We are building a squirrel-cage motor for a chain hoist, with two-pole and eight-pole windings on 50 Hz, and need the steel core of its rotor. Yearly number: 2,000.

The stator round it has a bore of 56 mm, a length of 76 mm and 24 straight slots. The core is pressed on a steel sleeve with an outside diameter of 24.04 mm, which must drive a clutch that slips at 1.9 N m.

The cage is aluminium and is die cast directly through the core, under pressure and with no mould wall round the core's outside to catch leaks. Its two end rings, 37 to 54 mm across, lie against the core's end faces, and every bar has to run into both.

The motor starts 200 times an hour, with loads of up to 250 kg, and turns at about 2,740 rpm. It should start from any position without sticking, and run without a hum that the operator notices.

The core carries alternating flux and serves as the mould for the cage's bars. I stack it from 0.5 mm M400-50A sheets, stamped and interlocked in the die, to the stator's 76 mm.

It has 22 slots against the stator's 24. With equal numbers all the teeth would line up at once and the rotor could stick at starting. The slots are also skewed by 15 degrees over the length, one stator slot, so that each bar passes from one stator tooth to the next gradually, which evens out the torque and lessens the hum.

Each slot runs from 19 to 27.4 mm from the axis and widens from 2.2 to 4.3 mm, which leaves teeth of nearly even width between the bars. The slots are closed outside, so the aluminium can't escape. The bridge over them would let flux leak past the bars, and is ground down to 0.3 mm.

The outside is then 55.4 mm, for an air gap of 0.3 mm. The bore is ground to 24 mm, a press fit on the sleeve, with 7 mm of steel between it and the slots.

The part in CadQuery (millimetres):

```python
"""Rotor core."""

import cadquery as cq

STACK_L = 76
STATOR_SLOTS = 24
ROTOR_D = 55.4
ROTOR_BORE = 24
ROTOR_BARS = 22
BAR_ENDS = (19, 2.2, 0.9), (27.4, 4.3, 1.8)  # radius, width and corner of a bar's foot and head; the bridge over it is ground down to 0.3
ROTOR_SKEW = 360 / STATOR_SLOTS


def rotor_slots():
    (foot, foot_w, foot_r), (head, head_w, head_r) = BAR_ENDS
    section = (
        cq.Sketch()
        .polygon([
            (head, -head_w / 2),
            (head, head_w / 2),
            (foot, foot_w / 2),
            (foot, -foot_w / 2),
            (head, -head_w / 2),
        ])
        .vertices("<X").fillet(foot_r)
        .reset()
        .vertices(">X").fillet(head_r)
        .reset()
    )
    one = cq.Workplane("XY").placeSketch(section).twistExtrude(STACK_L, ROTOR_SKEW).val()
    return (
        cq.Workplane("XY")
        .polarArray(0, 0, 360, ROTOR_BARS)
        .eachpoint(lambda loc: one.moved(loc))
    )


outside = ROTOR_D
bore = ROTOR_BORE

result = (
    cq.Workplane("XY")
    .circle(outside / 2)
    .circle(bore / 2)
    .extrude(STACK_L)
    .cut(rotor_slots())
)
```
